One vacuum line has to feed four suction cups on a gripper, and this part splits it. It sits on the flat top of an 18 mm wide bar. Two M4 × 14 screws, 27 mm apart on the bar's centre line, pull it down. Their nut's thread lies 0.3 to 5.3 mm below the bar's top, and the groove ends at 5.8 mm.

Fittings all have M5 studs that reach 3.5 mm into their port, and they seal on flat gaskets of 7.5 mm diameter. The supply fitting comes in along the bar and has a 10 mm hexagon, which must be free to stop at any angle. The four hose fittings have 7 mm hexagons and need a spanner. Two hoses leave to each side of the bar.

The vacuum is 60 kPa below ambient. Oil mist and warm air are normal. 500 a year.

At 500 a year a drilled block is enough: 6061-T6 flat bar, sawn, faced, drilled and tapped, then anodised with the ports plugged. It measures 35 × 15 × 10 mm. The 10 mm height lets the screws reach 4 mm below the bar's top.

A 3 mm gallery runs the whole length and is tapped M5 at both ends, one for the supply and one to be plugged. Its axis is 6 mm above the bar, because the supply hexagon measures 5.8 mm from centre to corner.

The screws and the gallery can't share a line. The gallery passes 6 mm in front of the screws, which leaves 1.25 mm between an end port's thread and the screw hole. The block therefore overhangs the bar by 1.5 mm in front.

Two cross holes, 12 mm apart, go from front to back through the gallery. Tapped at both ends, they give all four outlets from two drillings, with about 4 mm between the hexagons' corners.

The model, in build123d:

```python
"""Manifold."""

import math
from build123d import *

M3, M4, M5 = 3, 4, 5
TAP_DRILL = {M3: 2.5, M4: 3.3, M5: 4.2}
CLEARANCE = {M3: 3.4, M4: 4.5, M5: 5.5}
EDGE_BREAK = 0.3
MANIFOLD_L, MANIFOLD_W, MANIFOLD_H = 35, 15, 10
MANIFOLD_BACK = 4.5  # from the screws to the back face
MANIFOLD_PITCH = 27
GALLERY_Y, PORT_Z = -6, 6  # high enough for the inlet's hexagon to stop at any angle
GALLERY_D = 3
OUTLET_PITCH = 12
PORT_TAP, PORT_DRILL = 5.5, 7  # depths
MANIFOLD_FRONT = MANIFOLD_BACK - MANIFOLD_W
DRILL_POINT = 118  # degrees


def drilled(plane, d, depth):
    """A blind hole with the drill's point, going down from the plane."""
    point = d / 2 / math.tan(math.radians(DRILL_POINT / 2))
    with BuildPart(mode=Mode.PRIVATE) as hole:
        with BuildSketch(Plane.XZ):
            Polygon((0, -depth - point), (d / 2, -depth), (d / 2, 0), (0, 0), align=None)
        revolve(axis=Axis.Z)
    return plane * hole.part


def manifold_ports():
    """The inlet, the plugged end, two front outlets and two back outlets, each facing out."""
    ends = [Plane((way * MANIFOLD_L / 2, GALLERY_Y, PORT_Z), x_dir=(0, 1, 0), z_dir=(way, 0, 0)) for way in (-1, 1)]
    sides = [Plane((x * OUTLET_PITCH / 2, y, PORT_Z), x_dir=(1, 0, 0), z_dir=(0, way, 0)) for y, way in ((MANIFOLD_FRONT, -1), (MANIFOLD_BACK, 1)) for x in (-1, 1)]
    return ends + sides


ports = manifold_ports()
with BuildPart() as block:
    with Locations((0, MANIFOLD_BACK)):
        Box(MANIFOLD_L, MANIFOLD_W, MANIFOLD_H, align=(Align.CENTER, Align.MAX, Align.MIN))
    chamfer([e for e in block.edges() if e.center().Z > 0 or e.length < MANIFOLD_L], EDGE_BREAK)
    with GridLocations(MANIFOLD_PITCH, 0, 2, 1):
        Hole(CLEARANCE[M4] / 2)
    with Locations(ports[0]):
        Hole(GALLERY_D / 2)
    add([drilled(end, TAP_DRILL[M5], PORT_DRILL) for end in ports[:2]], mode=Mode.SUBTRACT)
    with Locations(*ports[2:4]):
        Hole(TAP_DRILL[M5] / 2)
    with Locations(*ports):
        Hole(M5 / 2, PORT_TAP)

result = block.part
```
